Inside a robot's spring unit, a hard-chromed 60 mm bar slides 275 mm in and out through the end wall at every stroke. Design the guide for it, which must also seat a spring.

Zero is the guide's free end, on the spring side. The wall has a 70 H7 bore, 18 mm deep. Grease is fed in behind it, and a wiper sits further out. Three springs surround the bar on the inner side. The outermost has its own centring step on the wall. Of the other two, the larger, 102 mm inside, stands on the wall itself and should be centred. The smaller, 74 mm inside and 98 mm outside, must stand 6 mm above the wall, be centred too, and presses with up to 5 kN. The unit is welded shut, so the guide can't be replaced. 300 a year.

It has to outlast a unit that can't be opened, running greased on chrome, so I use phosphor bronze, turned and bored from tube.

One stepped piece does all three jobs. A 17 mm long neck, 70.1 mm across, presses into the wall. A flange of 100 mm, 6 mm thick, lies on the wall: its rim centres the larger spring and its face carries the smaller one. The 5 kN push the flange against the wall, so the spring helps to hold the bush in. A 72 mm spigot, 12 mm long, centres the smaller spring.

Together the steps give 35 mm of guide length. The bore is made 60.22 mm, because the press fit closes it, and the bar must still run free.

The model, in CadQuery:

```python
"""Guide bush, along z from the spigot's free end: the wall's inner face lies at z = 18, and the neck runs on into the wall to z = 35."""

import cadquery as cq

EDGE_BREAK = 0.8  # chamfer of turned pieces

BIG_PRESS = 0.1

DRAWBAR_D = 60
INNER_PILOT = 100
CORE_PILOT = 72
PILOT_STEP = 6

result = (
    cq.Workplane("XY", origin=(0, 0, 12))
    .circle(INNER_PILOT / 2)
    .extrude(PILOT_STEP)
    .edges("%CIRCLE")
    .chamfer(EDGE_BREAK)
    .faces(">Z")
    .workplane()
    .circle((70 + BIG_PRESS) / 2)
    .extrude(17)
    .faces("<Z")
    .workplane()
    .circle(CORE_PILOT / 2)
    .extrude(12)
    .faces("<Z")
    .workplane()
    .hole(DRAWBAR_D + 0.22)  # the bore closes by the press fit
    .faces("<Z or >Z")
    .edges()
    .chamfer(EDGE_BREAK)
)
```
